This is the front support of a hand-operated potato cutter. Positions are from the stroke axis, 140 mm above the worktop, and from the stand's rear face.

- Three 12 mm rods butt on the rear face at 64 mm left, right and below. Each has 14 mm of M8 thread, then a 32 mm M6 stud that must emerge in front.
- A 111 mm square blade grid, set on its corner, is clamped 16 mm ahead of the rear face. Its blade slots open toward the stand.
- A 73 mm square pusher, also on its corner, passes through.
- A V trough has outer faces 39.5 mm from the axis. Its 48 mm wide flanks reach 15.6 mm into the stand.
- Two suction cups sit 84 mm to each side, 22 mm ahead of the rear face, with tops 112 mm below the axis. Each has an 8 mm collar 2 mm high and a 15.5 mm M5 stud.
- Load: 1,330 N forward, shared by the two side rods' stops.
- Wet kitchen; 20,000 a year.

The stand joins a window, three rod seats and two feet, so I cast it in one piece in grey iron. Sand casting suits this chunky shape, with 1.2 degrees of draft along the rods. Both faces are milled, because rods and grid need parallel seats 16 mm apart. A powder coat keeps off juice.

The outline follows the 111 mm grid, so it covers the open blade slots. The opening is 77 mm, which leaves 2 mm round the pusher. Its two lower sides are cut back to 39.5 mm from the axis to seat the trough.

The rod holes are tapped M8, with a 2.5 mm deep relief at the rear for the thread's run-out. That leaves more than one diameter of thread engaged.

Two curved legs, 19 mm wide at mid-height, spread to the feet. Each foot is spot-faced on both sides. The cup's collar enters 2 mm from below, and 5.3 mm of iron remains under the nut.

The model, in FreeCAD:

```python
"""Front stand."""

import math

import FreeCAD as App
import Part
from FreeCAD import Vector

AXIS_Z = 140  # the stroke's axis above the counter; the grid is clamped to the face at z = STAND_T
SAND_DRAFT = 1.2
EDGE = 1.5  # radius on the edges of castings
WINDOW_R = 4
FRAME = 111
FRAME_R = 12
STAND_T = 16
ROD_AT = 64
ROD_THREAD = 8
ROD_HOLE = 8.5
RUN_OUT = 2
ROD_XY = [(-ROD_AT, 0), (ROD_AT, 0), (0, -ROD_AT)]  # the third rod, under the trough
OPENING = 77
BLEND = 4
LEG_X, LEG_INNER_X, LEG_Y = 144, 134, -47  # a leg lies between two arcs with these centres
FRONT_LEG_R = 83
LEG_INNER_R = 92
TOE_R = 6.5  # a leg is drawn to a round end below the sole, then cut off at the sole
MARK_XY, MARK_D, MARK_DEPTH = (65.5, -93), 7, 0.4  # a shallow round recess on each front leg
FOOT_X, FOOT_W, FOOT_T, FOOT_L, FOOT_HOLE_AT, FOOT_HOLE, SPOT_D = 84, 32, 8, 31, 22, 5.5, 11
CUP_H = 28
COLLAR_SUNK = 2
SOLE = CUP_H - AXIS_Z
COLLAR_SEAT, NUT_SEAT = SOLE + COLLAR_SUNK, SOLE + FOOT_T - 0.7
SEAT, SEAT_R, TONGUE_W = 39.5, 3, 48  # the trough's end lies in a recess of the stand

X, Y, Z = Vector(1, 0, 0), Vector(0, 1, 0), Vector(0, 0, 1)


def direction(angle):
    return Vector(math.cos(math.radians(angle)), math.sin(math.radians(angle)), 0)


def heading(a, b):
    """The angle of the direction from a to b."""
    return math.degrees(math.atan2(b.y - a.y, b.x - a.x))


def meet(a, from_a, b, from_b):
    """The point at these distances from a and b, on the left as one goes from a to b."""
    d = a.distanceToPoint(b)
    along = (from_a**2 - from_b**2 + d**2) / (2 * d)
    u = (b - a).normalize()
    return a + u * along + Vector(-u.y, u.x, 0) * math.sqrt(from_a**2 - along**2)


# An outline is a counterclockwise list of arcs, joined by straight lines where they don't touch.
# An arc is (centre, radius, angle of the outward normal at its start, and at its end);
# the radius of a hollow arc is negative.


def diamond(size, radius):
    """A rounded square that stands on a corner."""
    reach = (size / 2 - radius) * math.sqrt(2)
    return [(direction(a) * reach, radius, a - 45, a + 45) for a in (-90, 0, 90, 180)]


def drafted(outline, height, draft):
    """A solid on an outline at z = 0, narrower towards the top if draft > 0."""
    inset = height * math.tan(math.radians(draft))

    def wall_line(centre, radius, angle):
        normal = direction(angle)
        return centre + normal * radius, centre + normal * (radius - inset) + Z * height

    faces = []
    centre, radius, _, end = outline[-1]
    last_low, last_high = wall_line(centre, radius, end)
    for centre, radius, start, end in outline:
        low, high = wall_line(centre, radius, start)
        if low.distanceToPoint(last_low) > 1e-6:
            faces.append(Part.Face(Part.makePolygon([last_low, low, high, last_high, last_low])))
        side = 1 if radius > 0 else -1
        turn = (side * (end - start)) % 360
        faces.append(Part.makeLine(low, high).revolve(centre, Z * side, turn))
        last_low, last_high = wall_line(centre, radius, end)

    ends = []
    for z in (0, height):
        rim = [e for f in faces for e in f.Edges if all(abs(v.Z - z) < 1e-6 for v in e.Vertexes)]
        ends.append(Part.Face(Part.Wire(rim)))
    return Part.makeSolid(Part.Shell(faces + ends))


def stand_outline(leg_r):
    """The head's outline on two legs, with blends where they meet."""
    bottom, corner, top, _ = diamond(FRAME, FRAME_R)
    corner_centre = corner[0]
    outer = Vector(LEG_X, LEG_Y, 0)
    inner = Vector(LEG_INNER_X, LEG_Y, 0)

    toe = meet(outer, leg_r + TOE_R, inner, LEG_INNER_R - TOE_R)
    outer_blend = meet(outer, leg_r - BLEND, corner_centre, FRAME_R + BLEND)

    # the inner blend touches the head's straight lower side
    normal = direction(-45)
    off = inner.dot(normal) - (FRAME / 2 + BLEND)
    along = math.sqrt((LEG_INNER_R + BLEND) ** 2 - off**2)
    inner_blend = inner - normal * off - direction(45) * along

    at_inner_blend = heading(inner, inner_blend)
    at_toe_inner = heading(inner, toe)
    at_toe_outer = heading(toe, outer)
    at_outer_blend = heading(outer_blend, outer)
    at_corner = heading(corner_centre, outer_blend)
    right = [
        (inner_blend, -BLEND, -45, at_inner_blend),
        (inner, LEG_INNER_R, at_inner_blend, at_toe_inner),
        (toe, TOE_R, at_toe_inner, at_toe_outer),
        (outer, -leg_r, at_toe_outer, at_outer_blend),
        (outer_blend, -BLEND, at_outer_blend, at_corner),
        (corner_centre, FRAME_R, at_corner, 45),
    ]
    left = [(Vector(-c.x, c.y, 0), r, 180 - end, 180 - start) for c, r, start, end in reversed(right)]
    return [bottom] + right + [top] + left


def cast_stand(leg_r):
    """A stand as cast: the head's outline on two legs with feet. z = 0 is its inner face."""
    w, t = FOOT_W / 2, FOOT_T / 2
    inset = FOOT_L * math.tan(math.radians(SAND_DRAFT))
    foot = Part.makeWedge(-w, 0, -t, -t + inset, -w + inset, w, FOOT_L, t, t - inset, w - inset)
    foot.rotate(Vector(), X, 90)
    foot.translate(Vector(FOOT_X, SOLE + t, 0))
    end_face = max(foot.Faces, key=lambda f: f.CenterOfMass.z)
    end_edges = [e for e in end_face.Edges if abs(e.Vertexes[0].X - e.Vertexes[1].X) < 1e-6]
    foot = foot.makeFillet(FOOT_W / 2 - 1, end_edges)
    upper_face = max(foot.Faces, key=lambda f: f.CenterOfMass.y)
    foot = foot.makeFillet(0.8, upper_face.Edges)

    stand = drafted(stand_outline(leg_r), STAND_T, SAND_DRAFT)
    rims = [e for e in stand.Edges if abs(e.Vertexes[0].Z - e.Vertexes[-1].Z) < 1e-6]
    stand = stand.makeFillet(EDGE, rims)

    # the sole has the same draft as the feet
    below = Part.makeBox(400, 60, 60, Vector(-200, -60, -20))
    below.rotate(Vector(), X, -SAND_DRAFT)
    below.translate(Vector(0, SOLE, 0))
    return stand.cut(below).fuse([foot, foot.mirror(Vector(), X)]).removeSplitter()


def cast_front_stand():
    window = drafted(diamond(OPENING, WINDOW_R), STAND_T, -SAND_DRAFT)
    marks = [
        Part.makeCylinder(
            MARK_D / 2, 2 * MARK_DEPTH, Vector(side * MARK_XY[0], MARK_XY[1], STAND_T - MARK_DEPTH)
        )
        for side in (-1, 1)
    ]
    return cast_stand(FRONT_LEG_R).cut(window).cut(marks)


def machined(casting, rod_hole):
    """What is machined in the casting: the trough's seat, the rod holes, and holes in the feet, spot-faced on both sides."""
    seat = Part.makeBox(TONGUE_W + SEAT_R, TONGUE_W + SEAT_R, STAND_T)
    upright = [e for e in seat.Edges if abs(e.Vertexes[0].Z - e.Vertexes[1].Z) > 1]
    seat = seat.makeFillet(SEAT_R, upright)
    seat.translate(Vector(-SEAT, -SEAT, 0))
    seat.rotate(Vector(), Z, 45)
    rods = [Part.makeCylinder(rod_hole / 2, STAND_T, Vector(x, y, 0)) for x, y in ROD_XY]
    stand = casting.cut(seat).cut(rods)

    for y, depth, diameter in (
        (NUT_SEAT, COLLAR_SUNK, SPOT_D),
        (SOLE, COLLAR_SUNK, SPOT_D),
        (COLLAR_SEAT, FOOT_T, FOOT_HOLE),
    ):
        for x in (-FOOT_X, FOOT_X):
            stand = stand.cut(Part.makeCylinder(diameter / 2, depth, Vector(x, y, FOOT_HOLE_AT), Y))
    return stand


# room for the run-out of the rod's thread
run_outs = [Part.makeCylinder(ROD_HOLE / 2, RUN_OUT + 0.5, Vector(x, y, 0)) for x, y in ROD_XY]

result = machined(cast_front_stand(), ROD_THREAD).cut(run_outs).removeSplitter()
Part.show(result)
```
